A rocking wheel arm on a tracked robot ends its swing against a rubber sleeve. Something has to carry that sleeve between the two plates of the track frame.

- The plates are 5 mm thick, 44 mm apart inside, with 12.2 mm holes facing each other. They are bolted together elsewhere.
- The sleeve has a 15.5 mm bore and is 41 mm long. It must stay put without glue.
- The arm strikes with up to 1.3 kN in a bump.
- Wheels pass 1 mm outside the plates, so nothing may stand proud there.
- Wet, muddy, -20 to 60 °C. Yearly quantity 1,200.

With 1 mm to the passing wheels there is no room for a screw head or a clip, so the plates themselves trap the pin. It is turned from 6061-T6 bar and anodised against the wet.

The body is 16 mm in diameter and 44 mm long, which fills the space between the plates. The sleeve, with its 15.5 mm bore, has to stretch by 0.5 mm to go on, and so it grips.

At each end a spigot of 11.9 mm enters the plate's hole and stops at 4.5 mm, half a millimetre below the outer face.

Even if the whole 1.3 kN acted at mid-span, the bending stress would be 1,300 × 44 / 4 / 402 mm³ = 36 MPa. Steel would add mass for nothing.

The part in OpenSCAD (millimetres):

```openscad
// Stop pin.

$fn = 96;

FRAME_HALF = 22;
SPIGOT_D = 11.9;
SPIGOT_L = 4.5;
LEAD_IN = 0.5;
STOP_PIN_D = 16;

// A bar with a shoulder and a chamfered smaller end on both sides, as (radius, z).
module stepped_section(d, half, end_d, end) {
    upper = [
        [d / 2, half - LEAD_IN],
        [d / 2 - LEAD_IN, half],
        [end_d / 2, half],
        [end_d / 2, end - LEAD_IN],
        [end_d / 2 - LEAD_IN, end],
        [0, end]
    ];
    lower = [for (i = [len(upper) - 1 : -1 : 0]) [upper[i][0], -upper[i][1]]];
    polygon(concat(lower, upper));
}

rotate_extrude()
    stepped_section(STOP_PIN_D, FRAME_HALF, SPIGOT_D, FRAME_HALF + SPIGOT_L);
```
